Spacer rings for the fixed end of a ball screw, two per slide, so 1,000 a year.

On the screw's 12 mm journal sits a pair of angular contact bearings. Their inner rings are 17.1 outside; the fixed outer rings begin at 17.3. One spacer goes between the bearings and the screw's shoulder, which is 16 in diameter but only flat up to 15.5. The other goes between the bearings and a nut that is turned against it. The nut clamps the stack with 4.2 kN.

Each may take up to 2 mm along the screw. What matters is that the bearings end up square to the axis, and that nothing turning rubs on an outer ring.

Any wedge in these rings tilts the bearings, so parallel faces matter more than anything else. They are turned and parted from C45 bar, deburred, then ground on both faces and blackened.

The outside is 17, just under the inner ring's 17.1. That supports nearly the whole ring, which the shoulder alone can't, and keeps clear of the outer ring. The bore is 12.03, a close slide on the journal.

A length of 1.5 is enough. The highest pressure is at the shoulder, where the chamfered end bears from 12.63 to 15.5: 4,200 N on 63 mm², or 67 MPa. On the nut's side, the ring takes the rubbing while the nut is tightened, instead of the bearing.

At one end, both the inner and the outer edge have a 0.3 chamfer.

The model, in FreeCAD:

```python
"""Collar."""

import FreeCAD as App
import Part
from FreeCAD import Vector

EDGE = 0.3  # chamfer on small pieces and broken edges
FIXED_BEARING = (12, 28, 8, 17.1)  # 7001
JOURNAL_D = FIXED_BEARING[0]
COLLAR_D, COLLAR_T, COLLAR_BORE = 17, 1.5, JOURNAL_D + 0.03

collar = Part.makeCylinder(COLLAR_D / 2, COLLAR_T)
collar = collar.cut(Part.makeCylinder(COLLAR_BORE / 2, COLLAR_T + 2, Vector(0, 0, -1)))
top_edges = [e for e in collar.Edges if abs(e.CenterOfMass.z - COLLAR_T) < 1e-4]
collar = collar.makeChamfer(EDGE, top_edges)

result = collar
Part.show(result)
```
